- The operator's panel at a robot's tail. It closes a chamber of the sealed hull, IP53.
- Seat: a flat frame with 16 mm of land, 200 mm wide, from 176 to 380.5 mm above ground, with a foam seal. Eight M4 threads at x = 0 and ±91, heights 185, 278 and 371, none in the centre. The hull's top sheet juts out 28 mm over the panel, its underside level with the frame's top.
- The chamber is 49 mm deep from the panel's outer face. Cables enter through an opening in its back, x = ±86 and 274 to 362 mm high.
- Devices, all with 22 mm necks: stop button (head 40, depth 47), battery isolator (body 44, depth 36 plus 13 mm studs), brake-release knob (flange 28, depth 36), three sockets (flange 28, depth 22), gauge (30), radio puck (40), cable gland (26).
- A palm may strike the stop button with 200 N.
- 150 a year, outdoors.

Depth decides the layout. The stop button, isolator and release knob reach deepest into the 49 mm chamber, so they sit between 296 and 348 mm, opposite the opening through which their cables run. The charging and payload sockets and the gland join them there. The shallow gauge, CAN socket and radio puck go below.

The panel is flat 2.5 mm 5052 aluminium, laser-cut and powder coated, which doesn't rust at the many hole edges. All nine device holes are 22.3 mm. The closest pair, puck and CAN socket, are 38 mm apart and leave 4 mm between their rims.

A 200 N blow in the middle of a plain plate this thick, over a 170 mm span, bends it 0.7 mm; the holes will add to that. The panel ends 0.5 mm below the frame's top so that it slips in, and its lower corners are rounded.

CAD program (CadQuery, mm):

```python
"""Rear panel. Control panel under the tail. Drawn lying flat: x points to the robot's left, y is the height above ground, and the outer face lies on z = 0."""

import cadquery as cq

SKIN = 1.5
PANEL_T = 2.5
CLEAR = {3: 3.4, 4: 4.5, 5: 5.5, 6: 6.6, 8: 9, 10: 11}
COWL_Z, FRAME_T = 385, 3
FRAME_Z = COWL_Z - SKIN
WALL_Z = FRAME_Z - FRAME_T
REAR_X = 100
REAR_Z = (176, WALL_Z)
COLLAR_T = 2
REAR_SCREWS = [(x, z) for x in (-91, 0, 91) for z in (185, 278, 371) if x or z != 278]
STOP_AT, SWITCH_AT, CHARGE_AT, RECEIVER_AT, HOST_AT = (48, 296), (0, 332), (0, 290), (58, 213), (58, 251)
PAYLOAD_AT, GAUGE_AT, RELEASE_AT, STOP_GLAND_AT = (-66, 346), (-36, 251), (56, 348), (-66, 290)
FRONT_FITTED = [STOP_AT, GAUGE_AT, CHARGE_AT, RECEIVER_AT, PAYLOAD_AT, HOST_AT, RELEASE_AT, STOP_GLAND_AT]
DEVICE_D = 22

t = PANEL_T
hole = CLEAR[4]
gap = 0.5
devices = [*FRONT_FITTED, SWITCH_AT]
bottom, top = REAR_Z[0], REAR_Z[1] - gap

sheet = (
    cq.Workplane("XY")
    .center(0, (bottom + top) / 2)
    .rect(2 * REAR_X, top - bottom)
    .extrude(t)
    .edges("|Z")
    .edges("<Y")
    .fillet(2 * COLLAR_T)
)
sheet = sheet.faces(">Z").workplane(origin=(0, 0, 0)).pushPoints(REAR_SCREWS).hole(hole)
sheet = sheet.faces(">Z").workplane(origin=(0, 0, 0)).pushPoints(devices).hole(DEVICE_D + 0.3)

result = sheet
```
